- Main key of a classroom control unit. A finger presses it, and it works a switch below.
- Datum: the switch's axis and the cover's outer face at z = 0, up positive.
- The switch's stem is 3.5 mm thick and ends at z = -1.4. It travels 0.3 mm, needs 1.6 N, and returns by itself.
- The cover is 2 mm thick and has a square opening of 10.6 mm with 2.1 mm corner radii.
- Neighbouring keys under the cover begin 7.1 mm from the axis.
- The key must not fall out when the unit is turned over, and is fitted before the cover goes on.
- Made 5,000 times a year. It should stand out by colour.

A finger should find the key easily, so it fills the opening: 10 x 10 mm with 1.8 mm corners, and 0.3 mm of gap all round. It is 5 mm high and stands 1 mm above the cover, more than its 0.3 mm of travel. The top edge is rounded by 0.6 mm.

A blind hole in the underside, 3.42 mm wide and 2.6 mm deep, presses onto the 3.5 mm stem and carries the key. That fit could work loose, so a flange at the foot reaches 0.9 mm further out than the key and can't pass the opening. It is 1.2 mm thick and lies 0.8 mm below the cover, so it never rubs at rest. To the neighbouring keys it keeps 1.2 mm.

I mould it in orange ABS, so the colour goes right through and can't wear off. The sides lean by 1° to leave the mould, and a pin forms the hole.

The model, in CadQuery:

```python
"""Enter key, about the switch's axis. Its foot lies on z = 0 here, which is z = -4 from the cover's outer face."""

import cadquery as cq

KEY_H = 5
KEY_SOCKET = 2.6
KEY_STEM = 3.5
KEY_FLANGE, KEY_FLANGE_T = 0.9, 1.2  # keeps a key under the cover


def key_outline(grow=0.0):
    side = 10 + 2 * grow
    return cq.Sketch().rect(side, side).vertices().fillet(1.8 + grow)


flange = cq.Workplane("XY").placeSketch(key_outline(KEY_FLANGE)).extrude(KEY_FLANGE_T, taper=1)
socket = cq.Workplane("XY").circle(KEY_STEM / 2 - 0.04).extrude(KEY_SOCKET)

result = (
    cq.Workplane("XY")
    .placeSketch(key_outline())
    .extrude(KEY_H, taper=1)
    .faces(">Z")
    .edges()
    .fillet(0.6)
    .union(flange)
    .cut(socket)
)
```
